Each side of a table-top robot has a small loudspeaker that faces the visitor; this is its housing. Twenty are needed a year, for indoor use, in plain view.

Measured from the housing's centre, 53 mm above the table:
- The sound leaves forward and 15° upward.
- The loudspeaker has a rim of 43 mm, 1.5 mm thick. Behind it the basket is 36 mm across, and the whole reaches 17 mm back. It is glued in from the front.
- The air behind it is closed off, at least 0.08 litre.
- A two-core lead of 2 mm leaves at the rear.
- It stands on a level foot of 30 x 28 mm, whose top is 38 mm below the centre. The foot has two 3.4 mm holes, 16 mm apart across the sound's direction, open from below.
- A clear ring stands beside it: stay within 48 mm of the centre.

A closed volume and a visible round skin suggest a ball, which a lathe makes smooth enough to paint. At twenty a year I turn it from ABS bar, in one piece, so the chamber has no seam to leak.

The ball has a radius of 41 mm. Its mouth opens at 54 mm and narrows to a 43.4 mm seat for the rim. A 37 mm throat passes the basket and leaves a ledge 3.2 mm wide. Behind it a boring bar opens the chamber to 52 mm over 48 mm of length: π x 26² x 48 = 0.10 litre. The round skin over the chamber is thinnest at the rear corner, 41 - 36.8 = 4.2 mm; the ledge is 3 mm thick. A 4 mm hole at the back lets the lead through before it is soldered; the gap round it wants a drop of sealant.

The standing flat is milled 38 mm from the centre, tilted 15° to the sound axis, so the ball looks up on a level foot. Two 2.4 mm holes, 9 mm deep, take thread-forming screws from below and end 2.7 mm short of the chamber, which is its thinnest wall.

The part in FreeCAD (millimetres):

```python
"""Speaker pod. A speaker's ball, about its centre; it sounds along z, and stands on a slanted flat."""

import math
import FreeCAD as App
import Part
from FreeCAD import Vector

FOOT_H = 3
FLOOR_T = 2
FLOOR_Z = FOOT_H + FLOOR_T
POD, POD_R, POD_TILT = (275, -92, 53), 41, 15
POD_MOUTH, DRIVER_D, DRIVER_SEAT = 54, 43, 25
POD_FOOT, POD_SCREWS = (30, 28, 10), [(-8, 0), (8, 0)]
POD_THROAT, POD_CHAMBER, POD_LEAD = 37, (52, -26, 22), 4         # the chamber's diameter, floor and roof; the hole for the lead
X, Z = Vector(1, 0, 0), Vector(0, 0, 1)

POD_FLAT = POD[2] - FLOOR_Z - POD_FOOT[2]

mouth, (chamber, floor, roof) = math.sqrt(POD_R ** 2 - POD_MOUTH ** 2 / 4), POD_CHAMBER
tilt = App.Rotation(X, POD_TILT)
flat = App.Placement(tilt.multVec(Vector(0, -POD_FLAT, 0)), App.Rotation(X, POD_TILT - 90))    # its z points into the ball

# half the ball's section, turned about z
lip = Vector(POD_MOUTH / 2, 0, mouth)
lead = Vector(POD_LEAD / 2, 0, -math.sqrt(POD_R ** 2 - POD_LEAD ** 2 / 4))
ball = Part.Arc(lead, Vector(POD_R, 0, 0), lip).toShape()
bore = Part.makePolygon([
    lip,
    Vector(DRIVER_D / 2 + 0.2, 0, DRIVER_SEAT),
    Vector(POD_THROAT / 2, 0, DRIVER_SEAT),
    Vector(POD_THROAT / 2, 0, roof),
    Vector(chamber / 2, 0, roof),
    Vector(chamber / 2, 0, floor),
    Vector(POD_LEAD / 2, 0, floor),          # the lead goes through before it is soldered on
    lead,
])
pod = Part.Face(Part.Wire([ball] + bore.Edges)).revolve(Vector(0, 0, 0), Z, 360)

cuts = [Part.makeCylinder(POD_R, POD_R, Vector(0, 0, -POD_R))]
cuts += [Part.makeCylinder(1.2, 9, Vector(x, y, 0)) for x, y in POD_SCREWS]
for tool in cuts:
    pod = pod.cut(tool.transformed(flat.toMatrix()))

result = pod
Part.show(result)
```
